Each stern propeller turns in a duct that must be held from the motor pod ahead of it. Design the piece between pod and duct. Positions are along the propeller's axis, from the duct's front face.

The pod has a round seat of 80 mm diameter that ends at a shoulder 12 mm ahead of that face. Two M4 threads point outward from the seat, opposite each other and 6 mm ahead of the face. The duct has six pilot holes for 3.5 mm tapping screws on a radius of 116 mm, every 60°. The M4 threads lie midway between two of them.

Water must reach the propeller with little in its way. Take the full thrust of 285 N on the duct, forward or backward. It works in the sea, and 24 are needed a year.

A ring with six thin arms is wasteful to mill and easy to print, so this is PA12 from the powder bed, without tooling.

The ring slips over the pod's seat, is 12 mm long, and rests on the shoulder. Forward thrust goes straight into that shoulder. Backward thrust goes through the two M4 screws, at 143 N each, whose heads sit on small flats.

Each arm is 8 mm wide across the flow and 10 mm deep along it, with corners of 3 mm radius. The depth lies where the thrust bends it. One sixth of 285 N on a 69 mm lever gives 32 MPa, against about 48 for the material. That ignores the duct, which stiffens the arms' ends.

The tapping screws enter from ahead. Their heads are sunk 4 mm into the arms, which leaves 6 mm under them. A round 9 mm recess would cut across the whole arm and leave a web only 0.5 mm thick at its tip, too thin to print soundly. So each head lies on a step that runs out through the arm's end.

CAD program (build123d, mm):

```python
"""Duct stays. z runs along the propeller's axis from the pod toward the duct, whose front face is at z = -13."""

import math
from build123d import *

def sin(degrees):
    return math.sin(math.radians(degrees))


def cos(degrees):
    return math.cos(math.radians(degrees))


def tan(degrees):
    return math.tan(math.radians(degrees))


def polar(radius, degrees, centre=(0, 0)):
    return centre[0] + radius * cos(degrees), centre[1] + radius * sin(degrees)


UP = (0, 0, 1)
DOWN = (0, 0, -1)
CLEAR = {2: 2.4, 2.5: 2.9, 3: 3.4, 4: 4.5, 5: 5.5, 6: 6.6, 8: 9, 10: 11}
LEAD_IN = 0.5
DUCT_Z = (-13, 52)
DUCT_SCREW_R = 116
STAY_SEAT = 40
STAY_T = 12
STAYS = 6
FIRST_STAY = 30


def arc(a, b, radius):
    """The short arc from a to b; it turns left if the radius is positive."""
    chord = b - a
    sag = abs(radius) - math.sqrt(max(radius**2 - chord.length**2 / 4, 0))
    return Edge.make_three_point_arc(a, (a + b) / 2 + Vector(chord.Y, -chord.X).normalized() * math.copysign(sag, radius), b)


def outline(points, plane=Plane.XY):
    """A face through points (u, v); (u, v, radius) is reached on an arc."""
    edges = []
    for a, b in zip(points[-1:] + points[:-1], points):
        p, q = Vector(*a[:2]), Vector(*b[:2])
        if (q - p).length > 1e-6:
            edges.append(arc(p, q, b[2]) if len(b) > 2 else Edge.make_line(p, q))
    face = Face(Wire(edges))
    return plane * (face if face.normal_at().Z > 0 else -face)


def rounded(corners, plane=Plane.XY):
    """A polygon whose corners (u, v, radius) are filleted."""
    points = []
    for before, corner, after in zip(corners[-1:] + corners[:-1], corners, corners[1:] + corners[:1]):
        c = Vector(*corner[:2])
        if len(corner) < 3:
            points.append(corner)
            continue
        a, b = (Vector(*before[:2]) - c).normalized(), (Vector(*after[:2]) - c).normalized()
        back = corner[2] / tan(a.get_angle(b) / 2)
        points += [tuple(c + a * back)[:2], (*tuple(c + b * back)[:2], math.copysign(corner[2], b.cross(a).Z))]
    return outline(points, plane)


class Sharp(tuple):
    """A corner that gets no lead-in."""


def turned(points, lead_in=LEAD_IN):
    """The half section (r, z) of a turned piece, with a lead-in on each square outside corner."""
    ring = list(zip(points[-1:] + points[:-1], points, points[1:] + points[:1]))
    hand = math.copysign(1, sum(a[0] * b[1] - b[0] * a[1] for a, b, _ in ring))
    broken = []
    for before, corner, after in ring:
        c = Vector(*corner[:2])
        a, b = Vector(*before[:2]) - c, Vector(*after[:2]) - c
        square = len(corner) == len(after) == 2 and abs(a.dot(b)) < 1e-6 and hand * b.cross(a).Z > 0
        if lead_in and square and corner[0] > 0 and not isinstance(corner, Sharp) and min(a.length, b.length) >= 2.9 * lead_in:
            broken += [tuple(c + way.normalized() * lead_in)[:2] for way in (a, b)]
        else:
            broken.append(corner)
    return outline(broken, Plane.XZ)


def sleeve(inner, outer, low, high, lead_in=LEAD_IN):
    return turned([(inner, low), (outer, low), (outer, high), (inner, high)], lead_in)


def slab(u0, u1, v0, v1, plane=Plane.XY, radius=0):
    return rounded([(u, v, radius) if radius else (u, v) for u, v in ((u0, v0), (u1, v0), (u1, v1), (u0, v1))], plane)


def buttock(x):
    """The plane (y, z) at x; it faces along +x."""
    return Plane.YZ.offset(x)


def spot(point, way=UP, across=None):
    """A place on a face: its z points out of the work."""
    return Plane(tuple(point), x_dir=across and tuple(across), z_dir=tuple(way)).location


def spots(points, z=0, way=UP):
    return [spot((*p, z), way) for p in points]


def bolt_circle(count, radius, z, way=UP, first=0):
    return spots([polar(radius, first + 360 * k / count) for k in range(count)], z, way)


def cut(places, profile):
    tool = Solid.revolve(outline(profile, Plane.XZ), 360, Axis.Z)
    add([place * tool for place in places], mode=Mode.SUBTRACT)


def drill(places, diameter, depth, above=0):
    cut(places, [(0, above), (diameter / 2, above), (diameter / 2, -depth), (0, -depth)])


def stay_screws(radius):
    return [spot((*polar(radius, angle), DUCT_Z[0] - STAY_T / 2), (cos(angle), sin(angle), 0)) for angle in (FIRST_STAY + 30, FIRST_STAY + 210)]


low = DUCT_Z[0] - STAY_T
with BuildPart() as stays:
    revolve(sleeve(STAY_SEAT + 0.15, STAY_SEAT + 7, low, DUCT_Z[0]), Axis.Z)
    rod = Solid.extrude(slab(-4, 4, low + 2, DUCT_Z[0], buttock(STAY_SEAT + 3), 3), (DUCT_SCREW_R + 2 - STAY_SEAT, 0, 0))
    add([Rot(0, 0, FIRST_STAY + 360 * k / STAYS) * rod for k in range(STAYS)])
    drill(bolt_circle(STAYS, DUCT_SCREW_R, DUCT_Z[0], UP, FIRST_STAY), 3.9, STAY_T)
    step = Solid.extrude(slab(-5, 5, low, low + 6, buttock(DUCT_SCREW_R - 4.5)), (10, 0, 0))  # for a screw's head; it runs out through the arm's end
    add([Rot(0, 0, FIRST_STAY + 360 * k / STAYS) * step for k in range(STAYS)], mode=Mode.SUBTRACT)
    drill(stay_screws(STAY_SEAT + 6), CLEAR[4], 8)
    drill(stay_screws(STAY_SEAT + 8), 7.6, 2)

result = stays.part
```
